Hand force reaches the punches of this crimper through a 4 mm drive pin, and a pair of identical plates side by side carries it into the slide: up to 2,870 N for the pair. With the tool shut, and the head's centre pin as datum (y toward the nose), the drive pin is at (0, 24.7) and the slide's two 4 mm pins at (0.8, 37.5) and (-12.3, 38.5). Guide legs 32.8 mm apart run up from y = 26. Two return springs, 3.8 mm in diameter and 18 mm long when shut, push against a fixed edge at y = 45.5, at x = -6.3 and 8.2; the plates must not touch that edge. Opening moves the slide back 5.06 mm, where it has to stop on a post of 8 mm diameter at the datum. The neighbouring layers leave 4 mm for the pair. Plan for 100,000 plates a year.

Each plate takes half the load on the pin: 1,435 / (4 × 2) = 179 MPa of bearing pressure. C45 hardened to 45 HRC carries that and resists wear. At 2 mm thick it fine-blanks cleanly, because the eight corners of the spring slots have a radius of 0.3 mm, 15% of the thickness: sharp ones would tear and wear the tool. At the bottom of a slot the radius lifts the spring's end by 0.1 mm at most. The plate is then blackened.

The drive pin's hole is 4.1 mm and sits 0.05 mm low, so under load the pin bears exactly at its nominal place. The two slide pins are pressed into 4 mm holes.

Springs lie in slots 4 mm wide, open at the top. The pair is 4 mm thick, so the neighbouring layers hold the 3.8 mm coils in. Webs beside the slots are at least 2 mm, one thickness.

The top edge ends at y = 45, 0.5 mm short of the fixed edge. At the bottom the plate narrows to a tail at y = 9.06, which is 5.06 mm from the post and so becomes the opening stop. Its straight sides, 32.7 mm apart, help to guide the slide.

The model, in OpenSCAD:

```openscad
// Drive plate.

$fn = 96;

GUIDE_X = 16.4;
PIN_X = 20.5;
PIVOT_Y = 20.7;
PIN_D = 4;
PLAY = 0.1;
SEATED = PLAY / 2;  // the return springs and the crimp hold the drive pin against the top of its hole, so the hole is set lower by this
FINGER_Y = 45.5;
X8 = 0.8;
ARM_SHUT = 11;
SWING = 14;
DRIVE_Y = PIVOT_Y + PIN_X * tan(ARM_SHUT);
STROKE = DRIVE_Y - PIVOT_Y - PIN_X * tan(ARM_SHUT - SWING);
DRIVE_T = 2;
SLIDE_X = GUIDE_X - PLAY / 2;
SLIDE_PIN_AT = [X8, 37.5];
SHORT_PIN_AT = [-12.3, 38.5];
SPRING_XS = [-6.3, 8.2];
SPRING_Y = 27.5;
SPRING_D = 3.8;
SLOT_R = 0.3;  // rounds the spring slots' corners for fine blanking
POST_D = 8;

TOP_Y = FINGER_Y - 0.5;
SHOULDER_Y = 23;
TAIL_X = 3;
TAIL_Y = POST_D / 2 + STROKE;
EPS = 0.01;

// The corners of the right half, then those of the left.
function mirrored(corners) = concat(
    corners,
    [for (i = [len(corners) - 1 : -1 : 0]) [-corners[i][0], corners[i][1]]]
);

function arc(centre, r, from, to) =
    let (n = $fn / 4)
    [for (i = [0 : n]) let (a = from + (to - from) * i / n) centre + r * [cos(a), sin(a)]];

module outline() {
    top_r = 1;
    shoulder_r = 3;
    tail_r = 1.5;
    slope = atan2(SHOULDER_Y - TAIL_Y, SLIDE_X - TAIL_X);

    hull()
        for (side = [0, 1])
            mirror([side, 0]) {
                translate([SLIDE_X - top_r, TOP_Y - top_r])
                    circle(r = top_r);
                translate([SLIDE_X - shoulder_r, SHOULDER_Y + shoulder_r * tan((90 - slope) / 2)])
                    circle(r = shoulder_r);
                translate([TAIL_X - tail_r * tan(slope / 2), TAIL_Y + tail_r])
                    circle(r = tail_r);
            }
}

// Open at the top, with a rounded floor and mouth
module spring_slot() {
    half = (SPRING_D + 0.2) / 2;

    polygon(mirrored(concat(
        arc([half - SLOT_R, SPRING_Y + SLOT_R], SLOT_R, 270, 360),
        arc([half + SLOT_R, TOP_Y - SLOT_R], SLOT_R, 180, 90),
        [[half + SLOT_R, TOP_Y + EPS]]
    )));
}

// Takes the greased drive pin and the return springs, and stays clear of the fixed edge that the springs push against; its tail is the opening stop
linear_extrude(DRIVE_T)
    difference() {
        outline();
        for (x = SPRING_XS)
            translate([x, 0])
                spring_slot();
        for (at = [SLIDE_PIN_AT, SHORT_PIN_AT])
            translate(at)
                circle(d = PIN_D);
        translate([0, DRIVE_Y - SEATED])
            circle(d = PIN_D + PLAY);
    }
```
